A link moves each aileron of a target aircraft about 18 degrees up and 16 down. We need the lever on top of the aileron that the link pulls on. Take the hinge line as datum: the link's eye lies straight above it by 17 mm, and the aileron's top skin 1 mm below it. The eye is a ball 12 mm wide with an M5 bolt along the span.

Under the 1 mm skin there is firm metal in one line fore and aft, in the plane of the ball's middle: a spar 14 mm behind the hinge, and a rib with holes at 32 and 44 mm. In flight the link's force reaches 280 N either way. It works outdoors, and 2,400 a year are wanted.

The lever is an angle of 2 mm S355MC steel, laser-cut, folded, drilled and painted. Its foot lies on the skin and its upright reaches forward over the hinge line to the eye, with a 5.1 mm hole for the bolt.

The upright's face stands 6 mm beside the line of the rivets, half the ball's width. So the link pulls exactly over the rivets and doesn't twist the foot.

The upright is what needs steel. The pull runs 7 mm beside the middle of its sheet and bends it sideways with 280 N × 7 mm = 1.96 N m. Just ahead of the foot it is 16 mm high and 2 mm thick, so the stress is about 184 MPa. 6061-T4 yields at 110 MPa and would stay bent; S355MC yields at 355 MPa, and is made for folding. The lever weighs 22 g, against 8 g in aluminium. The paint covers it all round, against rust and to keep bare steel off the aluminium skin.

Three rivets go through the foot: one into the spar, two into the rib. The pull acts about 18 mm above the foot's underside, so it tips the horn with 280 N × 18 mm = 5.0 N m. Over the 30 mm between the outer rivets that is about 170 N. Skin alone would flex under it.

The rivet holes lie within 2 mm of the bend, where punched or cut holes would be drawn out of round. They are drilled after folding. Toward the rear the upright slopes down, since the load falls off there.

The model, in FreeCAD:

```python
"""Aileron horn."""

import math

import FreeCAD as App
import Part
from FreeCAD import Vector

SKIN = 1
HEAVY = 2  # this lever's sheet, of S355MC steel: 6061-T4 would yield
SEALANT = 0.05  # between riveted sheets
HEAVY_BEND = 2.5
RIVET_HOLE = 3.3
AILERON_CHORD = 95
HINGE_ROW = 14
SURFACE_RIB_ROWS = (63, 51)
HORN_H = 17
BALL_W = 12
X = Vector(1, 0, 0)
Y = Vector(0, 1, 0)


def round_corner(solid, y, z, r):
    """Round the edge along X that passes through y, z."""
    edges = [e for e in solid.Edges
             if all(abs(v.Y - y) < 1e-4 and abs(v.Z - z) < 1e-4 for v in e.Vertexes)]
    return solid.makeFillet(r, edges)


SKIN_TOP = -SKIN  # the upper skin, in a hinge's axes
AILERON_HORN_ROWS = (HINGE_ROW, *[AILERON_CHORD - y for y in SURFACE_RIB_ROWS])  # one rivet through the spar, two through a rib

base, x, back = SKIN_TOP + SEALANT, -BALL_W / 2 - HEAVY, AILERON_CHORD - SURFACE_RIB_ROWS[1] + 7
front = HINGE_ROW - 7

# Section of the folded sheet
start, top = -10, HORN_H + 8
outer = HEAVY_BEND + HEAVY
cx, cz = x + outer, base + outer  # centre of the bend
diagonal = math.sqrt(0.5)


def bend(r):
    """The bend's arc of radius r, from the flange up to the wall."""
    return Part.Arc(Vector(cx, start, cz - r),
                    Vector(cx - r * diagonal, start, cz - r * diagonal),
                    Vector(cx - r, start, cz)).toShape()


flat = Part.makePolygon([
    Vector(cx, start, base),
    Vector(8, start, base),
    Vector(8, start, base + HEAVY),
    Vector(cx, start, base + HEAVY),
])
wall = Part.makePolygon([
    Vector(x + HEAVY, start, cz),
    Vector(x + HEAVY, start, top),
    Vector(x, start, top),
    Vector(x, start, cz),
])
section = Part.Wire(flat.Edges + [bend(HEAVY_BEND)] + wall.Edges + [bend(outer)])
horn = Part.Face(section).extrude(Y * (back + 20))

# Side outline
corners = [(front, -3), (back, -3), (back, 9), (-7, HORN_H + 9), (-7, HORN_H - 7), (front, 6)]
points = [Vector(-20, y, z) for y, z in corners]
outline = Part.Face(Part.makePolygon(points + points[:1])).extrude(X * 40)
outline = round_corner(outline, -7, HORN_H + 9, 7)
outline = round_corner(outline, -7, HORN_H - 7, 5)
horn = horn.common(outline)

# Rivet holes and the ball's hole
holes = [Part.makeCylinder(RIVET_HOLE / 2, HEAVY + 2, Vector(0, y, base - 1)) for y in AILERON_HORN_ROWS]
holes.append(Part.makeCylinder(5.1 / 2, 10, Vector(0, 0, HORN_H), -X))
horn = horn.cut(holes)

result = horn.removeSplitter()
Part.show(result)
```
